This is the undriven pivot of a tilting cradle in a welding turntable. Distances run outward from the cradle's machined seat. The seat is 92 mm across, with a 50 mm bore through 11 mm of steel and eight M8 threads on a 72 mm circle, at 30 and 60 degrees in every quadrant. A pillow block bearing with a 40 mm bore carries the pivot; its inner ring runs from 65.8 to 115 mm, its centre is at 96 mm, and it must be located against the cradle. A 32 mm hub with limit cams is held to the pivot's outer end, beyond the ring, by two M6 screws 18 mm apart. The load is up to 5.5 kN at the bearing's centre, and the pivot swings slowly through 90 degrees. We need 200 a year.

The pivot is a short cantilever, so I check its root first. At the flange's face, 10 mm out, the moment is 5.5 kN × 86 mm = 473 N m. A 50 mm shaft takes that at 39 MPa. Where the shaft steps down to the bearing's 40 mm, 5.5 kN × 30.2 mm gives 26 MPa. C45 bar carries both without heat treatment.

The step lies at 65.8 mm and is the shoulder that locates the bearing's inner ring. The 39.98 mm journal runs on to 117 mm, 2 mm past the ring, and the cam hub seats on its end. That end has two M6 threads, 16 mm deep.

At the cradle, a 49.98 mm spigot centres the pivot and takes the shear, and an 88 × 10 mm flange with eight 9 mm holes clamps it. All diameters are turned from one bar, and the holes are drilled on the mill.

The model, in build123d:

```python
"""Idle trunnion."""

import math
from types import SimpleNamespace as Sizes
from build123d import *

CRADLE_X = -15  # spindle, from the middle of the frame
SLIP = 0.02  # shafts in keyed hubs and pilots, h6 in H7
LEAD_IN = 0.8  # chamfer on seats and shoulders
PITCH = {3: 0.5, 4: 0.7, 5: 0.8, 6: 1, 8: 1.25, 10: 1.5, 12: 1.75, 14: 2, 16: 2}
CLEAR = {4: 4.5, 5: 5.5, 6: 6.6, 8: 9, 10: 11, 12: 13.5, 16: 17.5}
TAPS = Sizes(  # blind threads: size and depth
    tilt_cover=(10, 20), foot=(12, 26), eye_bolt=(12, 20), vent=(8, 14), end_bolt=(16, 30), cam=(6, 16), front_cover=(6, 12),
    cradle=(12, 22), rotation_cover=(8, 16), spindle_cap=(5, 12), lead_clip=(5, 11), faceplate=(10, 19), slag_guard=(4, 8), holder_cap=(4, 12))


def polar(radius, angle):
    return radius * math.cos(math.radians(angle)), radius * math.sin(math.radians(angle))


def circle(radius, count, start=0):
    return [polar(radius, start + 360 * k / count) for k in range(count)]


def steps(z, *runs):
    """Corners (diameter, z) of a stepped shaft or bore that starts at z; each run is (diameter, z at its end)."""
    corners = []
    for d, end in runs:
        corners += [(d, z), (d, end)]
        z = end
    return corners


def turned(outside, bore=(), edge=LEAD_IN):
    """Closed half section (radius, z) of a turned piece, with its outer corners chamfered."""
    bore = bore or [(0, outside[0][1]), (0, outside[-1][1])]
    corners = [Vector(d / 2, z) for d, z in dict.fromkeys([*outside, *reversed(bore)])]
    points = []
    for before, at, after in zip(corners[-1:] + corners, corners, corners[1:] + corners[:1]):
        back, on = before - at, after - at
        if at.X > 0 and on.normalized().cross(back.normalized()).Z > 0.95:
            size = min(edge, math.floor(4 * min(back.length, on.length)) / 10)
            points += [at + back.normalized() * size, at + on.normalized() * size]
        else:
            points.append(at)
    return [(p.X, p.Y) for p in points]


LEG_X = 260
BLOCK = Sizes(height=49.2, length=184, width=54, bolts=137, foot=18, bore=40, ring=49.2, short=19, rim=51.8)  # UCP208
SHAFT = 50  # trunnions and spindle in their hubs
CRADLE = Sizes(half=150, deep=117, plate=12, under=191, low=63, nose=52, pilot=140)
FLANGE = Sizes(d=88, t=10, spigot=22, screws=circle(36, 4, 30) + circle(36, 4, 60), dowels=circle(36, 4))  # four dowels carry the tilt torque, on the driven side only
FLANGE_SEAT = Sizes(d=92, deep=1)  # faced after welding with the bore, so that both trunnions lie in line
TRUNNION_X = CRADLE.half - FLANGE_SEAT.deep
TRUNNION_ROOT = steps(-FLANGE.spigot, (SHAFT - SLIP, 0), (FLANGE.d, FLANGE.t))
IDLE_REACH = LEG_X + CRADLE_X - TRUNNION_X
IDLE_END = IDLE_REACH + 21
IDLE_TRUNNION_SECTION = turned(TRUNNION_ROOT + steps(FLANGE.t, (50, IDLE_REACH + BLOCK.short - BLOCK.ring), (BLOCK.bore - SLIP, IDLE_END)))
CAM = Sizes(d=130, t=6, hub=32, hub_length=27, screws=circle(9, 2), dog_circle=52)
DOWN = (Align.CENTER, Align.CENTER, Align.MAX)
CUT = Mode.SUBTRACT


def facing(origin, z, x=None):
    """A place whose z axis, and x axis if given, point the ways named."""
    return Plane(origin, x_dir=x, z_dir=z).location


def spots(points, z=0, way=1):
    """Places on the level z that face up (1) or down (-1)."""
    return [facing((x, y, z), (0, 0, way), (1, 0, 0)) for x, y in points]


def half_section(points):
    with BuildSketch(Plane.XZ) as half:
        Polygon(*points, align=None)
    return half.sketch


def drill(d, depth):
    """A hole down from each current location."""
    Cylinder(d / 2, depth, align=DOWN, mode=CUT)


def tap(d, depth):
    """A blind thread down from each current location, with its tap drill running on."""
    drill(d, depth)
    drill(d - PITCH[d], depth + 2 * PITCH[d])


def trunnion(section):
    with BuildPart() as shaft:
        revolve(half_section(section), Axis.Z)
        with Locations(*spots(FLANGE.screws, FLANGE.t)):
            drill(CLEAR[8], FLANGE.t)
    return shaft.part


with BuildPart() as shaft:
    add(trunnion(IDLE_TRUNNION_SECTION))
    with Locations(*spots(CAM.screws, IDLE_END)):
        tap(*TAPS.cam)

result = shaft.part
```
